Two wafer-cleaning cups are exhausted with 3 m³ of wet air a minute in all, and this header collects it from two vertical risers, lets the mist settle and passes the air to a cross duct. With the near riser's axis and the cross duct's centre height as datum, the far riser stands 634 mm along; both are PVC pipes, 60 mm outside and 52 mm inside, which come down to 61 mm above the datum. The cross duct, a 130 mm square PVC tube with 4 mm walls, begins 65 mm to the side, with its axis 500 mm along, and is the header's only support; flat sheets close the header's ends, and an 8 mm drain tube starts under its floor 205 mm along. The air is at room temperature and carries ultrapure water; 40 headers are needed a year.

To drop its mist the air must slow down. In a riser half the flow, 0.025 m³/s, moves at 0.025/0.00212 = 12 m/s. The header is the same 130 mm square PVC tube as the cross duct, with 4 mm walls, and in its 122 mm bore that flow falls to 0.025/0.0149 = 1.7 m/s. The risers blow straight down on the floor, where the water stays.

A 7.8 mm hole in the floor drains it and grips the 8 mm tube without a fitting.

The tube is sawn to 745 mm, which leaves 25 mm of roof beyond each riser's hole. These holes are 60.2 mm, so the pipes slip in and are welded. The side opening is round, 110 mm across, and leaves a rim of wall round it for the cross duct to be welded on. PVC doesn't corrode in wet air, and at 40 a year stock tube with milled openings needs no mould.

The model, in FreeCAD:

```python
"""Exhaust header. The risers blow on its floor, where the mist falls out of the slowed air and drains into the tube below.

The origin is the tube's lower corner at the near riser's end, on the side away from the cross duct. Y runs along the header and X towards the cross duct.
The near riser's axis stands at x = 65, y = 55, and the cross duct's centre height is z = 65.
"""

import FreeCAD as App
import Part
from FreeCAD import Vector

X, Y, Z = Vector(1, 0, 0), Vector(0, 1, 0), Vector(0, 0, 1)
DUCT = 130
DUCT_WALL = 4
DUCT_Y = 855
STATION_YS = (293, 927)
EXHAUST_AT = (85, 62)
POT_PORT_D = 7.8


def holes(d, starts, way, depth):
    """Cutters for holes through a wall, 1 mm proud of it on both sides."""
    return [Part.makeCylinder(d / 2, depth + 2, start - way, way) for start in starts]


def rounded_bar(w, length, h, radius, corner):
    """A bar along Y with its long edges rounded."""
    bar = Part.makeBox(w, length, h, corner)
    long_edges = [e for e in bar.Edges if abs(e.tangentAt(e.FirstParameter).y) > 0.99]
    return bar.makeFillet(radius, long_edges)


def make_tube(size, wall):
    """A sawn length of rectangular tube."""
    w, length, h = size
    outside = rounded_bar(w, length, h, 1.5 * wall, Vector(0, 0, 0))
    inside = rounded_bar(w - 2 * wall, length, h - 2 * wall, wall / 2, Vector(wall, 0, wall))
    return outside.cut(inside)


RISER_YS = [y + EXHAUST_AT[1] for y in STATION_YS]
HEADER_Y0, HEADER_Y1 = 300, 1045
MIST_DRAIN_Y = 560

header = make_tube((DUCT, HEADER_Y1 - HEADER_Y0, DUCT), DUCT_WALL)
cutters = holes(60.2, [Vector(DUCT / 2, y - HEADER_Y0, DUCT) for y in RISER_YS], -Z, DUCT_WALL)
cutters += holes(110, [Vector(DUCT, DUCT_Y - HEADER_Y0, DUCT / 2)], -X, DUCT_WALL)
cutters += holes(POT_PORT_D, [Vector(DUCT / 2, MIST_DRAIN_Y - HEADER_Y0, 0)], Z, DUCT_WALL)
for cutter in cutters:
    header = header.cut(cutter)

result = header
Part.show(result)
```
